The air outlet of a pump unit needs a socket in the case wall. Zero is the socket's outer face. The ABS wall lies from 1.3 to 3.7 mm behind it, with an 11.2 mm hole and a shallow spot face of 14.6 mm outside, whose floor lies 1.6 mm behind zero. Latch windows begin 7.8 mm either side of the axis, so keep clear of them. The hose plug has a nose 8.1 mm across and 10 mm long. It carries a greased O-ring with a 2 mm cord on a 5 mm groove floor, and the ring wants about 15% squeeze. Inside the case a silicone tube, 6 mm outside and 3 mm inside, ends 12.7 mm behind the face and must push on and stay on. Air reaches 125 kPa, and suction 75 kPa below atmosphere. The plug's own latches hold it to the case. Make it for 20,000 units a year.

The O-ring sets the bore: 5 mm plus twice 1.7 mm is 8.4 mm, which squeezes the 2 mm cord by 15%. The bore is 10.5 mm deep, so the nose never bottoms, and its mouth flares to 9.8 mm to lead the ring in uncut.

Air pressure and the plug's insertion both push the socket into the case. A 14 mm flange on the outside therefore bears on the wall, and the glue mainly seals and locates. Outward it holds alone, against suction, at most 0.075 MPa x 55 mm2 = 4 N, and the greased ring's drag as the plug is pulled. Round the body it has 2.1 mm of wall, or 73 mm2, so even 36 N would load it by only 0.5 MPa. The flange stays 0.8 mm clear of the latch windows. The 11 mm body leaves a wall of 1.3 mm round the bore.

Behind it, a 4.3 mm nipple, 6 mm long with a barb, stretches the 3 mm silicone tube and holds it.

ABS glues well to the ABS case. The part is round and injection moulded on two core pins. The main bore narrows by 0.2 mm towards its floor for draft.

The part in FreeCAD (millimetres):

```python
"""Air socket. Along x from its nipple's root to its face."""

import FreeCAD as App
import Part
from FreeCAD import Vector

PUMP_FACE = -26
NIPPLE_D, NIPPLE_BORE, NIPPLE_LONG, NIPPLE_BARB = 4.3, 2.2, 6, 0.25
LINK_LONG = 17
VALVE_HEAD = 10
VALVE_COIL = 20
VALVE_REAR = PUMP_FACE + VALVE_HEAD + VALVE_COIL
RAIL_STUB = 3.5
RAIL_Y = VALVE_REAR + LINK_LONG + RAIL_STUB
SOCKET_ROOT, SOCKET_FACE, SOCKET_D, SOCKET_BORE, SOCKET_DEEP, FLANGE_D, FLANGE_T = RAIL_Y + RAIL_STUB + LINK_LONG, 57.7, 11, 8.4, 10.5, 14, 1.6
PLUG_D = 10.4


def turned(profile):
    """A solid of revolution from (along, diameter) corners."""
    corners = [Vector(a, d / 2, 0) for a, d in profile]
    wire = Part.makePolygon(corners + corners[:1])
    return Part.Face(wire).revolve(Vector(0, 0, 0), Vector(1, 0, 0), 360)


def barb(d, root, length):
    """The outside of a barbed nipple, from its root to its tip."""
    tip = root + length
    return [(root, d), (tip - 3, d), (tip - 3, d + 2 * NIPPLE_BARB), (tip - 2.6, d + 2 * NIPPLE_BARB), (tip, d - 0.4)]


def nipple(d=NIPPLE_D, bore=NIPPLE_BORE):
    return turned([(0, bore), *barb(d, 0, NIPPLE_LONG), (NIPPLE_LONG, bore + 0.1)])


face = SOCKET_FACE - SOCKET_ROOT
floor = face - SOCKET_DEEP
body = [(0, NIPPLE_BORE), (0, NIPPLE_D), (0.1, SOCKET_D - 1), (0.6, SOCKET_D - 0.2), (face - FLANGE_T, SOCKET_D)]
outside = [*body, (face - FLANGE_T + 0.04, FLANGE_D), (face - 0.5, FLANGE_D), (face - 0.06, FLANGE_D - 1), (face, PLUG_D)]
socket = turned([*outside, (face, SOCKET_BORE + 1.4), (face - 1.2, SOCKET_BORE + 0.1), (floor, SOCKET_BORE - 0.1), (floor, NIPPLE_BORE + 0.05)])
socket = socket.fuse(nipple().rotated(Vector(0, 0, 0), Vector(0, 1, 0), 180)).removeSplitter()

result = socket
Part.show(result)
```
